- Purpose: keeps a 7.5 g lithium pouch cell from rattling in a toy's battery case, by pressing it against the roof.
- The gap between the cell's underside and the case's floor is 1.3 mm.
- The pouch is 20 mm wide and 32 mm long. Measured from its front end and centre line, the floor is free from 11.4 to 32 mm back and 7 mm to each side. In front of that a sprung catch moves, and beside it are air openings.
- The cell swells slightly with age and must not be pressed hard or pierced.
- It is placed by hand and must stay on the cell while the case is closed.
- 100,000 a year.

The pad has to fill a gap that shrinks as the cell ages, so it must be soft and start out thicker than the gap. I use self-adhesive foam, 2 mm thick. In the 1.3 mm gap it is squeezed by 0.7 / 2 = 35%, which holds the cell and still lets it swell.

It measures 10 x 16 mm. Half its width is 5 mm, so it stays 2 mm clear of the air openings on each side. Set from 12.3 to 28.3 mm behind the cell's front end, it also stays off the catch.

A flat outline in sheet foam is quickest to cut on a steel-rule die. The 2 mm corner radii suit a bent rule and leave no sharp corners to peel.

The model, in build123d:

```python
"""Cell pad."""

from build123d import *

PAD = (10, 16, 2)
PAD_CORNER = 2

with BuildPart() as pad:
    with BuildSketch():
        RectangleRounded(PAD[0], PAD[1], PAD_CORNER)
    extrude(amount=PAD[2])

result = pad.part
```
